Four legs carry a needle platform, each through a ball joint. This part is the ball and its stem. All distances run from the ball's centre.

- Socket: a spherical seat of 16 mm diameter. Its round mouth, 13.2 mm wide, lies 4.5 mm out, in a flat face 19 mm across.
- Platform side: a collar with a pocket 7.6 mm across and 2 mm deep, its floor at 9 mm. The collar's face, at 7 mm, is 12 mm across. A nylon M4 screw comes through the floor and reaches 10.4 mm in.
- The leg swings 20° to every side of the stem.
- The leg pushes or pulls with up to 270 N along its own axis.
- Play in the joint shifts the needle, so keep it under 0.1 mm.
- It runs dry in an MRI scanner, where metal is barred. Eight a year.

At full swing the leg's 270 N pulls 20° off the stem, which is 92 N sideways. The neck leaves its pocket 7 mm from the ball's centre, so it bends with 0.65 N·m. A 7.5 mm neck with a 4 mm thread inside sees 17 MPa from that and 8 MPa from the direct load. PPSU bears this well and is stiff enough to hold its shape in the seat.

The nylon screw is the weak spot. It takes 254 N of direct pull, and 172 N more because the stem pries on its edge, 3.75 mm off the axis. That makes 426 N, or 49 MPa in the thread's 8.8 mm². Damp nylon breaks at little more, so the platform's designer is asked for the same screw in PEEK, which bears about twice that. The stem's thread suits it unchanged.

The pocket sets the neck's 7.5 mm. The neck would meet the socket's mouth only at about 28°, but the rim of the collar's face meets the socket's face first, at 20.2°. At the 20° needed, 0.03 mm is left there, less than the joint's play of 0.04 mm to each side, so the two can touch when the leg pushes. The platform's designer is therefore also asked to chamfer the collar's face down to 11 mm across, which gives 21° and leaves 0.2 mm at 20°.

The ball is 15.92 mm, for 0.08 mm of play. Its far end is cut flat.

The M4 thread runs 12 mm deep, past the neck and into the ball, so the screw's 10.4 mm are all in use. The neck and half of the ball are turned first, the other half in soft jaws.

The model, in CadQuery, which has only the ball and its stem, since screw and collar belong to the platform:

```python
"""Ball stud."""

import math
import cadquery as cq

PITCH = {3: 0.5, 4: 0.7, 5: 0.8, 6: 1, 8: 1.25, 16: 2, 22: 1, 24: 1}  # M22 and M24 are fine
BALL_SEAT_D = 16
NECK_D = 7.5
STUD_L = 9
STUD_TAPPED = 12  # for a PEEK screw: nylon is too weak here


def core_depth(size, depth):
    return depth + 2 * PITCH[size]


def tapped(body, size, depth):
    """A tapped hole, with its deeper core hole, down the middle of the top face."""
    return (
        body.faces(">Z").workplane(origin=(0, 0, 0)).hole(size, depth)
        .faces(">Z").workplane(origin=(0, 0, 0)).hole(size - PITCH[size], core_depth(size, depth))
    )


r, neck = BALL_SEAT_D / 2 - 0.04, NECK_D / 2
end, root = -0.9 * r, math.sqrt(r * r - neck * neck)
stud = (
    cq.Workplane("XZ")
    .moveTo(0, end)
    .lineTo(math.sqrt(r * r - end * end), end)
    .threePointArc((r, 0), (neck, root))
    .lineTo(neck, STUD_L)
    .lineTo(0, STUD_L)
    .close()
    .revolve(360, (0, 0, 0), (0, 1, 0))
)
stud = tapped(stud, 4, STUD_TAPPED)

result = stud
```
